- Closes the lower end of a round sensor housing that stands on the seabed at 6,000 m: 61 MPa outside, about 1 bar inside.
- The tube: 270 mm outside, 218 mm bore, flat end face, with a 20° lead-in 3.5 mm deep. Six M6 threads, 23 mm deep, on a radius of 122 mm.
- It must seal on the tube's bore, with O-rings of 3.5 mm cord, and one seal failing mustn't flood the sensor.
- Inside, four posts with M4 studs, 8 mm long, stand on it at a radius of 102 mm, at 45° to the axes. They carry a levelling frame of about 3 kg.
- Seabed ooze and seawater for a year.
- 30 a year.

Pressure bends the floor like a plate resting on the tube's end. With 56 mm of 7075-T6, the middle of the dry face sees 1.24 x 61 x (109/56)² = 287 MPa, against a yield of about 440 in plate this thick. At 40 mm it would be about 560 MPa, and the floor would yield.

A spigot 20 mm long and 217.9 mm across enters the bore and carries two O-ring grooves, one behind the other. Their floors are 212.4 mm across, so 3.5 mm cord is squeezed into 2.8 mm, by 20%. The remaining 36 mm is a flange that bears on the tube's end.

The posts' M4 threads are blind, 10 mm deep, and lie near the rim, where the bending stress is about half that in the middle. The six M6 screw heads are sunk 7 mm. The floor is turned from a disc sawn out of 60 mm plate, drilled and tapped, then hard anodised against the sea with the four M4 threads plugged: a coat of 0.05 mm would narrow them by about 0.1 mm, and the posts' studs would bind.

CAD program (FreeCAD, mm):

```python
"""Housing floor."""

import math
import FreeCAD as App
import Part
from FreeCAD import Vector

MOUNT_RADIUS = 102
MOUNT_ANGLE = 45
HOUSING_D, HOUSING_BORE, CAP_THICK, SPIGOT, SPIGOT_PLAY, CAP_CIRCLE = 270, 218, 56, 20, 0.1, 122
SEAL_GROOVE_D = 212.4
SEAL_GROOVE = 4.8
SEAL_PLACES = (5.5, 14)
SUPPORT_STUD = 8
PITCH = {1.6: 0.35, 2: 0.4, 3: 0.5, 4: 0.7, 5: 0.8, 6: 1, 8: 1.25, 10: 1.5}  # metric coarse
CLEAR = {1.6: 1.8, 2: 2.4, 3: 3.4, 4: 4.5, 5: 5.5, 6: 6.6, 8: 9, 10: 11}
DOWN = Vector(0, 0, -1)


def polar(radius, angle):
    return radius * math.cos(math.radians(angle)), radius * math.sin(math.radians(angle))


def quad(x, y):
    return [(x, y), (-x, y), (-x, -y), (x, -y)]


def ring(radius, count):
    return [polar(radius, 360 * k / count) for k in range(count)]


CAP_SINK_D = 11
CAP_SINK = 7
MOUNTS = quad(*polar(MOUNT_RADIUS, MOUNT_ANGLE))
CAP_SCREWS = ring(CAP_CIRCLE, 6)


def tapped(d, depth):
    """A blind thread down from z = 0, with the tap drill three pitches deeper."""
    thread = Part.makeCylinder(d / 2, depth, Vector(0, 0, 0), DOWN)
    drill = Part.makeCylinder(tap_drill(d) / 2, depth + 3 * PITCH[d], Vector(0, 0, 0), DOWN)
    return thread.fuse(drill).removeSplitter()


def tap_drill(d):
    return round(round((d - PITCH[d]) * 20) / 20, 2)


def ends(part):
    box = part.BoundBox
    return [e for e in part.Edges
            if min(abs(e.CenterOfMass.z - box.ZMin), abs(e.CenterOfMass.z - box.ZMax)) < 0.01]


def housing_cap():
    """Its dry face is z = 0, its wet face is up."""
    spigot = Part.makeCylinder((HOUSING_BORE - SPIGOT_PLAY) / 2, SPIGOT)
    flange = Part.makeCylinder(HOUSING_D / 2, CAP_THICK - SPIGOT, Vector(0, 0, SPIGOT))
    cap = spigot.fuse(flange).removeSplitter()
    cap = cap.makeChamfer(1, ends(cap))

    cuts = []
    for z in SEAL_PLACES:
        base = Vector(0, 0, z - SEAL_GROOVE / 2)
        outer = Part.makeCylinder(HOUSING_D / 2, SEAL_GROOVE, base)
        cuts.append(outer.cut(Part.makeCylinder(SEAL_GROOVE_D / 2, SEAL_GROOVE, base)))
    for x, y in CAP_SCREWS:
        top = Vector(x, y, CAP_THICK)
        cuts.append(Part.makeCylinder(CLEAR[6] / 2, CAP_THICK, top, DOWN))
        cuts.append(Part.makeCylinder(CAP_SINK_D / 2, CAP_SINK, top, DOWN))
    return cap.cut(cuts)


stud_hole = tapped(4, SUPPORT_STUD + 2).rotated(Vector(0, 0, 0), Vector(1, 0, 0), 180)
floor = housing_cap().cut([stud_hole.translated(Vector(x, y, 0)) for x, y in MOUNTS])

result = floor.removeSplitter()
Part.show(result)
```
